A crew member in pressurised gloves arms a satellite by pulling this part out. Until then it holds two battery switches pressed. Only one is made a year.

Depths run inward from the satellite's outer face, on the part's own axis.

- Entry: a slot 4 by 17 mm through panel and frame. The frame's back face, at 8.6 mm, can serve as a catch.
- From 16 mm, a roofed groove 3.7 mm wide and 7.2 mm high. Between the frame and the groove the space is free.
- Switch plungers, 2 mm across, bear on one broad side at 30.1 and 49.6 mm. They must be held 1.75 mm from the axis.
- A sprung 2.5 mm ball bears on one narrow edge at 36.5 mm.

It must resist a 100 N snag on its lanyard, yet come out with under 25 N once deliberately released. It should fit either way up. Vacuum, -30 to 70 °C.

The snag load and the light pull conflict, so locking and holding are separate features. Acetal slides dry and flexes without cracking, and the whole outline mills from sheet.

The blade is 3.5 by 7 mm and reaches 61 mm in, so its full thickness covers the deeper plunger. Its tip tapers over 7 mm on all four sides to push the plungers in. A rounded notch 0.6 mm deep with 35° flanks takes the ball, one on each edge so that it fits either way up.

Two latches catch behind the frame, each overlapping the slot's end by 0.9 mm: 100/(2 × 0.9 × 3.5) = 16 MPa. They spring from the grip outboard of their barbs, so a pull draws them deeper. Pinching takes about 5 N each: 5 × 17 mm on a 3.5 by 2.3 mm arm gives 28 MPa, about 1% strain.

The grip stands out 34 mm, is 27 mm across its pinch pads, and has a 4 mm lanyard hole. A rib on the stem stops against the panel.

The model, in CadQuery:

```python
"""Pull tab. It goes in either way round: both edges have a notch and a latch, and its tip tapers on all four sides.

x runs outward from the satellite's outer face, so depths are negative.
"""

from math import radians, tan
import cadquery as cq

CUBE = 100
HALF = CUBE / 2
BOARD_T = 1.6
INNER = HALF - BOARD_T
POST = 7
FRAME_IN = INNER - POST
PULL_T = 3.5
PULL_W = 7
PULL_L = 61
PULL_TAPER = (7, 1.5)
STEM_X, STEM_NECK, STEM_W, STEM_STEP, STEM_RIB_L, STEM_RIB_H = -14.5, 4, 5.8, 1.5, 22, 1.2
LATCH_NOSE, LATCH_IN, LATCH_OUT, LATCH_KNEE, LATCH_ROOT, LATCH_T, LATCH_R = -13.5, 4.5, 7.5, (3, 7), 25, 2.3, 2.5
BARB_X = FRAME_IN - HALF - 0.3
BARB_Y = 9.4
BARB_LAND = 0.5
BARB_RAMP = 30
PINCH_FOOT, PINCH_X, PINCH_H = 0.5, (1.5, 9), 2
GRIP_L, GRIP_W, GRIP_R, GRIP_HOLE, GRIP_HOLE_X = 34, 23, 6, 4, 29.5
DETENT_Y = 13.5
NOTCH_DEPTH, NOTCH_SLOPE, NOTCH_R = 0.8, 35, 0.8


def outline(corners):
    """A face through corners (x, y, radius)."""
    points = [c[:2] for c in corners]
    sketch = cq.Sketch().polygon(points + points[:1])
    for x, y, radius in corners:
        if radius:
            sketch = sketch.reset().vertices(cq.selectors.NearestToPointSelector((x, y, 0))).fillet(radius)
    return sketch.reset()


(run, fall), edge, notch, flank = PULL_TAPER, PULL_W / 2, DETENT_Y - HALF, NOTCH_DEPTH / tan(radians(NOTCH_SLOPE))
back, barb = GRIP_W / 2, BARB_X - BARB_LAND
blade = [(-PULL_L, edge - fall, 0), (run - PULL_L, edge, 0), (notch - flank, edge, 0), (notch, edge - NOTCH_DEPTH, NOTCH_R), (notch + flank, edge, 0), (STEM_X - STEM_STEP, edge, 0)]
stem = [(STEM_X, STEM_NECK / 2, 1), (0, STEM_W / 2, 0), (LATCH_ROOT, STEM_W / 2, LATCH_R)]  # a pinched latch stops on it
# A latch springs from the grip outboard of its barb, so a pull draws it deeper into its catch
latch = [(LATCH_ROOT, back - LATCH_T, LATCH_R), (LATCH_KNEE[1], back - LATCH_T, LATCH_R), (LATCH_KNEE[0], LATCH_IN, LATCH_R), (LATCH_NOSE, LATCH_IN, 0.5),
         (LATCH_NOSE, BARB_Y - (barb - LATCH_NOSE) * tan(radians(BARB_RAMP)), 0.5), (barb, BARB_Y, 0), (BARB_X, BARB_Y, 0), (BARB_X, LATCH_OUT, 0.75), (PINCH_FOOT, LATCH_OUT, 0.75)]
grip = [(PINCH_X[0], back + PINCH_H, 1), (PINCH_X[1], back + PINCH_H, 1), (PINCH_X[1] + PINCH_H, back, LATCH_R), (GRIP_L, back, GRIP_R)]
half = blade + stem + latch + grip
profile = (
    outline(half + [(x, -y, r) for x, y, r in reversed(half)])
    .push([(GRIP_HOLE_X, 0)])
    .circle(GRIP_HOLE / 2, mode="s")
    .reset()
)
tab = cq.Workplane("XY").placeSketch(profile).extrude(PULL_T / 2, both=True)

# the stem's rib stops on the panel
rib = cq.Workplane("XY", origin=(0, 0, PULL_T / 2)).box(STEM_RIB_L, STEM_W, STEM_RIB_H, centered=(False, True, False))

# the ramps push the plungers in
ramp = (
    cq.Workplane("XZ")
    .polyline([(-PULL_L, PULL_T / 2), (-PULL_L, PULL_T / 2 - fall), (run - PULL_L, PULL_T / 2)])
    .close()
    .extrude(PULL_W, both=True)
)

result = tab.union(rib).cut(ramp).cut(ramp.mirror("XY"))
```
